The lid over the base of our serving robot sits right below the lowest tray. It is seen, splashed and wiped every day, but carries no dishes. 150 a year, and cost matters.

Zero is the top of the deck plate, at its centre. The plate is 474 by 526 and 10 thick. The lid should follow the base's outline, 488 by 540 with bowed sides. It rests on M4 standoffs that end at 15, at (±160, ±130). Leads up to 5 thick run beneath it, centred at 7. Tray screws end at 19 above. Nothing may hang below -10, where the lidar looks out.

Two uprights pass through, 110 by 42, their outer faces at y = ±260, each with outer corners bevelled 21 by 17. The lid comes down over them from the top. A rubber seal 2 thick, glued under the lid, lies tight round each upright against spills and reaches 3.5 out from it. A hood round the rear upright's foot is screwed on from below at (±72, 246), with antenna leads at (±100, 242).

A shallow tray half a metre long, at 150 a year, suits thermoforming: one simple tool and a white ABS sheet that needs no paint. An injection tool of this size would cost far more than the part is worth here.

From 3 mm sheet, the underside rests at 15 and the top lies at 18, just under the tray screws. The skirt reaches down to -10, level with the plate's underside, so it hides the plate's edge and stays out of the lidar's view. Its sides have 2 degrees of draft to leave the tool, and the top edge is rounded by 4.5.

The openings are routed after forming. The two for the uprights are closed all round, since the lid comes over their tops, and follow the bevelled section with 0.7 of air, which the rubber seals close from below. Outside each upright a strip of about 9 remains. Holes of 4.5 take the lid's and the hood's screws, and two of 8 pass the antenna leads.

The part in CadQuery (millimetres):

```python
"""Deck cover. Here z counts from the floor: the deck plate's top, zero in the brief, lies at z = 254."""

import math
import cadquery as cq

BODY_W, BODY_L, BOW_R, CORNER_R = 488, 540, 750, 150
CLEAR = {3: 3.4, 4: 4.5, 5: 5.5, 6: 6.6, 8: 9}  # clearance holes
DECK_Z = 244
DECK_TOP, DECK_WALL, DECK_OUT, DECK_DRAFT, DECK_EDGE = 272, 3, 0.5, 2, 4.5
DECK_SCREWS = [(x, y) for y in (-130, 130) for x in (-160, 160)]  # under the bottom tray
UPRIGHT_W = 110
UPRIGHT_D = 42
UPRIGHT_Y = 218
BEVEL_W, BEVEL_D, BEVEL_R, UPRIGHT_R = 21, 17, 10, 5
OUTER_Y = UPRIGHT_Y + UPRIGHT_D
COVER_GAP = 0.7
HOOD_SCREWS, ANTENNA_HOLES = [(72, 246), (-72, 246)], [(100, 242), (-100, 242)]


def both_sides(half):
    """The corners of an outline that is symmetric about x = 0, from those of its +x half."""
    return half + [(-x, y) for x, y in half[::-1]]


SIDE_CENTRE, END_CENTRE = cq.Vector(BODY_W / 2 - BOW_R, 0), cq.Vector(0, BODY_L / 2 - BOW_R)
CHORD = END_CENTRE - SIDE_CENTRE
CORNER_CENTRE = SIDE_CENTRE + CHORD * 0.5 + cq.Vector(-CHORD.y, CHORD.x).normalized() * math.sqrt((BOW_R - CORNER_R) ** 2 - CHORD.Length**2 / 4)


def plan(out=0.0, z=0.0):
    """The base's outline at height z, grown by out."""
    a, b = (CORNER_CENTRE + (CORNER_CENTRE - c).normalized() * (CORNER_R + out) for c in (SIDE_CENTRE, END_CENTRE))
    mid = CORNER_CENTRE + ((a + b) * 0.5 - CORNER_CENTRE).normalized() * (CORNER_R + out)
    side, end = BODY_W / 2 + out, BODY_L / 2 + out
    return (
        cq.Workplane("XY", origin=(0, 0, z))
        .moveTo(a.x, -a.y)
        .threePointArc((side, 0), (a.x, a.y))
        .threePointArc((mid.x, mid.y), (b.x, b.y))
        .threePointArc((0, end), (-b.x, b.y))
        .threePointArc((-mid.x, mid.y), (-a.x, a.y))
        .threePointArc((-side, 0), (-a.x, -a.y))
        .threePointArc((-mid.x, -mid.y), (-b.x, -b.y))
        .threePointArc((0, -end), (b.x, -b.y))
        .threePointArc((mid.x, -mid.y), (a.x, -a.y))
        .close()
    )


def upright_block(z, height, inset=0.0):
    """The bevelled section of the uprights, extruded from z: outer face on y = 0, inner face on y = UPRIGHT_D."""
    half = UPRIGHT_W / 2
    side = math.hypot(BEVEL_W, BEVEL_D)
    corners = [
        (half - BEVEL_W - inset * (side - BEVEL_W) / BEVEL_D, inset),
        (half - inset, BEVEL_D + inset * (side - BEVEL_D) / BEVEL_W),
        (half - inset, UPRIGHT_D - inset),
    ]
    return (
        cq.Workplane("XY", origin=(0, 0, z))
        .polyline(both_sides(corners))
        .close()
        .extrude(height)
        .edges("|Z and (not >Y)")
        .fillet(BEVEL_R - inset)
        .edges("|Z and >Y")
        .fillet(UPRIGHT_R - inset)
    )


def tub(out, foot, top, draft, edge, wall, below):
    """A drafted body on the base's outline, less a wall; it runs on below its foot."""
    return (
        plan(out - wall + below * math.tan(math.radians(draft)), foot - below)
        .extrude(top - foot - wall + below, taper=draft)
        .faces(">Z")
        .edges()
        .fillet(max(edge - wall, 2.2))
    )


def deck_body(wall=0.0, below=0.0):
    return tub(DECK_OUT, DECK_Z, DECK_TOP, DECK_DRAFT, DECK_EDGE, wall, below)


DECK_HOLES = [(DECK_SCREWS + HOOD_SCREWS, CLEAR[4]), (ANTENNA_HOLES, 8)]

cover = deck_body().cut(deck_body(DECK_WALL, 1))

column = upright_block(DECK_TOP - 6, 12, inset=-COVER_GAP).translate((0, -OUTER_Y, 0))
post = column.rotate((0, 0, 0), (0, 0, 1), 180)
cover = cover.cut(column).cut(post)

for spots, d in DECK_HOLES:
    cover = cover.cut(cq.Workplane("XY", origin=(0, 0, DECK_TOP - 6)).pushPoints(spots).circle(d / 2).extrude(12))

result = cover
```
